Please close the open end of a gearmotor's plastic cover. Datum is the outer face of the 1.6 mm encoder board inside; the cover ends 15 mm above it.

The opening is 30.4 x 31.4 mm with R3.7 corners. Two opposite corners are filled: where x is above 9.5 and y below -10, and the reverse. The board rests on a ledge and has to be held down there. At (10.5, 11) and (-10.5, -11) it has holes over bosses 7.5 mm deep, for 2.2 x 9.5 tapping screws.

A cable jack, 13.4 wide and 13 high, lies on the board from x = -17.3 to 0.7 and looks out through a notch in the cover, 14 mm wide about y = 0 and open to the cover's end, where the wall's outer face is at x = -16.6. Children push plugs into it toward +x, and its solder joints shouldn't take all of that. The motor's own plug and leads fill the space round (8, 2) to 12 mm high. We need 800 a year.

One piece closes the end and clamps the board. It is a 1.7 mm lid, flush with the cover's end, with two columns 7 mm across that reach 13.3 mm down to the board. The same screws hold cap and board: their heads sit at the bottom of 4.6 mm counterbores, on 1.5 mm of floor, which leaves 9.5 − 1.5 − 1.6 = 6.4 mm of thread in the bosses.

Deep, thin-walled columns are awkward to mould but simple to sinter in PA12, and at 800 a year that saves a tool. The lid has 0.3 mm of play all round and a 0.4 mm chamfer to start it.

A tongue as wide as the jack covers the notch. Behind the jack a 2 mm rib hangs 4.3 mm down, 0.3 mm clear, and takes the plug's push before the solder joints bend far.

The model, in CadQuery:

```python
"""Motor cap. Lies flush in the cover's end; its columns clamp the encoder board, and a rib behind the jack takes the plug's push. The board's outer face is at z = 61.7, and z runs outward"""

import math
import cadquery as cq

TAP_HOLE = 2.6
TAP_BORE = 4.6
TAP_BOSS = 6
LEAD_IN = 0.4
BODY_W = 35
BODY_H = 36
BODY_R = 6
BODY_WALL = 1.8
COVER_DRAFT = 1
INSIDE_R = 0.6
BUSH_FLANGE_T = 1
BOSS_L = 9.5
END_PLAY = 0.15
CLUSTER_L = 5.3
THIRD_Z = BOSS_L + BUSH_FLANGE_T
FIRST_Z = THIRD_Z + CLUSTER_L + END_PLAY
BULKHEAD_Z = FIRST_Z + CLUSTER_L + END_PLAY
BULKHEAD_T = 2
CASE_SCREW_X, CASE_SCREW_Y = 13, 13.5
CAN_L = 30.8
CAN_Z = BULKHEAD_Z + BULKHEAD_T
MAGNET_T = 2.5
MAGNET_Z = CAN_Z + CAN_L + 1.4
ENCODER_Z, ENCODER_SCREWS, ENCODER_PLAY = MAGNET_Z + MAGNET_T + 2, [(10.5, 11), (-10.5, -11)], 0.3
CAP_T = 1.7
CAP_COLUMN = 7
CAP_FLOOR = 1.5
ENCODER_JACK_X = -17.3
PCB_T = 1.6
JACK_W = 13.4
JACK_H = 13
JACK_L = 18
COVER_END = ENCODER_Z + PCB_T + JACK_H + 2
WALL = 2


def level(z):
    return cq.Workplane("XY", origin=(0, 0, z))


def at_column(edge):
    """Whether an upright edge is the inner corner of a filled corner, beside its screw."""
    c = edge.Center()
    return abs(c.x) < CASE_SCREW_X and abs(c.y) < CASE_SCREW_Y


def room_plate(z, thickness, column_d, inset=0):
    """A plate that fills the inside of the cover, with the filled corners blended into the walls."""
    x, y = BODY_W / 2 - BODY_WALL - inset, BODY_H / 2 - BODY_WALL - inset
    column_r = column_d / 2 + inset
    cx, cy = CASE_SCREW_X - column_r, CASE_SCREW_Y - column_r
    return (
        level(z)
        .polyline([(-x, -y), (cx, -y), (cx, -cy), (x, -cy), (x, y), (-cx, y), (-cx, cy), (-x, cy)])
        .close()
        .extrude(thickness)
        .edges("<XY or >XY")
        .fillet(BODY_R - BODY_WALL - inset)
        .edges("|Z")
        .filter(lambda e: e.Center().x * e.Center().y < 0 and not at_column(e))
        .fillet(2 * INSIDE_R)
        .edges("|Z")
        .filter(at_column)
        .fillet(column_r)
    )


under, board = COVER_END - CAP_T, ENCODER_Z + PCB_T
inset = (ENCODER_Z - CAN_Z) * math.tan(math.radians(COVER_DRAFT)) + ENCODER_PLAY / 2
jack_side = BODY_W / 2 - 1

cap = (
    room_plate(under, CAP_T, TAP_BOSS, inset)
    .union(level(under).center(-jack_side / 2, 0).rect(jack_side, JACK_W).extrude(CAP_T))
    .faces("<Z")
    .edges()
    .chamfer(LEAD_IN)
)

columns = level(board).pushPoints(ENCODER_SCREWS).circle(CAP_COLUMN / 2).extrude(under - board)
rib = (
    level(under)
    .center(ENCODER_JACK_X + JACK_L + ENCODER_PLAY + WALL / 2, 0)
    .rect(WALL, JACK_W)
    .extrude(-JACK_H / 3)
)

result = (
    cap.union(columns)
    .union(rib)
    .faces(">Z")
    .workplane(origin=(0, 0, COVER_END))
    .pushPoints(ENCODER_SCREWS)
    .cboreHole(TAP_HOLE, TAP_BORE, COVER_END - board - CAP_FLOOR)
)
```
